A tabletop model excavator arm stands on this piece, held by nothing else while it lifts.

- Two upright tower plates stand on it, each with a downward tab 20 mm long, 2.5 mm thick and 2.5 mm deep. The tabs run fore and aft, with their middles 15.6 mm either side of the centre line. The tower's middle is the datum.
- The arm reaches forward and holds 20 g up to 196 mm ahead of the datum. It must not tip. Without water, the tower and the arm weigh about 55 g, which at that reach acts about 71 mm ahead of the datum.
- With the base held down, a jammed arm pulls up on the two tabs with 56 N in all.
- No glue or screws; pupils fit the tower by hand.
- Footprint up to 160 x 100 mm. It lies flat on a table, and its underside must stay flush.
- 20,000 a year.

The load hangs far forward, so the base puts its length there. It is 140 x 86 mm, with the slots 26.5 mm behind its middle. The front edge is then 96.5 mm ahead of the tower, and the 20 g acts 100 mm beyond it instead of 126.

It is laser-cut from 2.5 mm plywood, as thick as the tabs are deep, so they end flush underneath. At about 15 g, its own weight acts 70 mm behind the tipping edge. That gives 1050 g mm, and the 55 g of tower and arm, 25.5 mm behind the edge, give another 1400. Together they outweigh the load's 2000 by about a fifth, so a steady lift doesn't tip it; a jerk may.

The tabs must resist 56 N by friction alone. Each slot is 19.8 x 2.4 mm for a 20 x 2.5 tab, so it grips the ends and the broad faces. That grip needs a pull test. The corners are rounded to 10 mm for hands. Four small nibs on the long edges are what is left of the bridges to the press-out sheet.

CAD program (CadQuery, mm):

```python
"""Base, flat on z = 0, with the origin at its own middle. The arm reaches toward -X; the tower's middle, the datum, is at x = 26.5."""

import cadquery as cq

PLY = 2.5  # basswood craft plywood; the slots are cut to the sheet's true thickness
GRIP = 0.2  # a tab is this much longer than its slot
FOOT_PINCH = 0.1  # the base's slots are this much narrower than the sheet, and grip the tower's tabs by their broad faces too
SIDE_PLAY = 0.1  # between neighbours that are pushed together on a rod
FORK_PLAY = 0.2  # a side, where the boom turns in the tower and in the stick
NIB_R = 0.2
BASE_NIBS = [(-31, 43), (31, 43), (-31, -43), (31, -43)]
WASHER_T = 2
BASE_L, BASE_W, BASE_R = 140, 86, 10
TOWER_X = 26.5
FOOT_TAB = 20
BARREL_D = 14
CHEEK_GAP = BARREL_D + 0.1
BOOM_GAP = CHEEK_GAP + 2 * (PLY + SIDE_PLAY)
TOWER_GAP = BOOM_GAP + 2 * (PLY + WASHER_T + FORK_PLAY)


nibs = cq.Workplane("XY").pushPoints(BASE_NIBS).circle(NIB_R).extrude(PLY)

base = (
    cq.Workplane("XY")
    .box(BASE_L, BASE_W, PLY, centered=(True, True, False))
    .edges("|Z")
    .fillet(BASE_R)
    .faces(">Z")
    .workplane(origin=(TOWER_X, 0, PLY))
    .rarray(1, TOWER_GAP + PLY, 1, 2)
    .rect(FOOT_TAB - GRIP, PLY - FOOT_PINCH)
    .cutThruAll()
    .union(nibs)
)

result = base
```
